The connector box at the back of a robot's base needs a lid that also carries the brake release board and its buttons. Measured from the middle of the 186 x 366 mm opening, x forward and y across, the box has M6 threads at (±103, 0) and (±103, ±185), and its rim measures 241 x 421 mm. Below the lid hangs a board on six M3 spacers at (±30, 0) and (±30, ±95). Six rubber button boots, each for a 12 mm hole, sit at x = 18, y = ±12, ±36 and ±60, and a guard over them takes M5 screws from below at (18, ±82). The lid lies 240 mm above a factory floor, so somebody will step on it with 900 N. 400 are needed a year.

A step on the middle decides the thickness. In 3.04 mm steel, the 186 mm span sags by about 0.0165 x 900 x 186² / 540,000 = 1 mm if its edges are taken as free to tilt. The board hangs on the lid and moves with it.

S235 sheet cut by laser needs no tooling, and every hole comes in the same cut: 6.6 mm for the M6 screws, 3.4 for the spacers, 12 for the boots and 5.5 for the guard. The lid stays flat, because the box's rim already stiffens its edge.

The outline is 238 x 418 mm with 28 mm corners. That overlaps the opening by 26 mm all round and stays just inside the rim, so no edge stands out to catch a boot. Hands meet this edge whenever the box is opened, so it is bevelled 0.4 mm on both faces. Powder coat keeps rust off.

The part in FreeCAD (millimetres):

```python
"""Base cover.

The origin is on the robot's upright first axis, 616 mm ahead of the middle of the box's opening; z = 0 is the lid's underside.
"""

import FreeCAD as App
import Part
from FreeCAD import Vector


def grid(u, v, centre=(0, 0)):
    return [(centre[0] + a * u / 2, centre[1] + b * v / 2) for a, b in ((1, 1), (-1, 1), (-1, -1), (1, -1))]


EDGE_BREAK = 0.4  # on the cut edges that a hand meets
CLEAR = {3: 3.4, 4: 4.5, 5: 5.5, 6: 6.6, 8: 9, 10: 11, 12: 13.5, 16: 17.5, 24: 28}
COVER_SHEET = 3.04
BOX_REAR = -747
BOX_L = 250
BOX_W = 430
BOX_MID = (BOX_REAR + 6 + BOX_L / 2, 0)
BOX_COVER = (BOX_L - 12, BOX_W - 12, 28, BOX_MID)
BOX_COVER_SCREWS = grid(BOX_L - 44, BOX_W - 60, BOX_MID) + grid(BOX_L - 44, 0, BOX_MID)[:2]
BRAKE_BOARD, BUTTON_PITCH, BUTTON_ROW = (200, 70), 24, -18
BUTTONS = [((k - 2.5) * BUTTON_PITCH, BUTTON_ROW) for k in range(6)]
BRAKE_HOLES = grid(BRAKE_BOARD[0] - 10, BRAKE_BOARD[1] - 10) + grid(0, BRAKE_BOARD[1] - 10)[1:3]
GUARD_SCREWS = grid(164, 0, (0, BUTTON_ROW))[:2]


def rims(piece, *levels):
    """The outer edges of a piece's faces at these levels."""
    return [edge for face in piece.Faces for level in levels if abs(face.CenterOfMass.z - level) < 1e-3 for edge in face.OuterWire.Edges]


def plate(outline, thickness, *holes):
    """holes: (diameter, points)."""
    u, v, r, centre = outline
    flat = Part.makeBox(u, v, thickness, Vector(centre[0] - u / 2, centre[1] - v / 2, 0))
    flat = flat.makeFillet(r, [e for e in flat.Edges if e.BoundBox.ZLength > thickness / 2])
    drills = [Part.makeCylinder(d / 2, thickness + 2, Vector(x, y, -1)) for d, points in holes for x, y in points]
    return flat.cut(drills)


def dressed(blank, thickness):
    """A panel that is too large to tumble: its outline is bevelled on both faces."""
    return blank.makeChamfer(EDGE_BREAK, rims(blank, 0, thickness))


def shifted(points, by):
    return [(u + by[0], v + by[1]) for u, v in points]


def crosswise(points):
    """From the brake board to the base, where it lies along y."""
    return shifted([(-v, u) for u, v in points], BOX_MID)


holes = (CLEAR[6], BOX_COVER_SCREWS), (CLEAR[3], crosswise(BRAKE_HOLES)), (12, crosswise(BUTTONS)), (CLEAR[5], crosswise(GUARD_SCREWS))

result = dressed(plate(BOX_COVER, COVER_SHEET, *holes), COVER_SHEET)
Part.show(result)
```
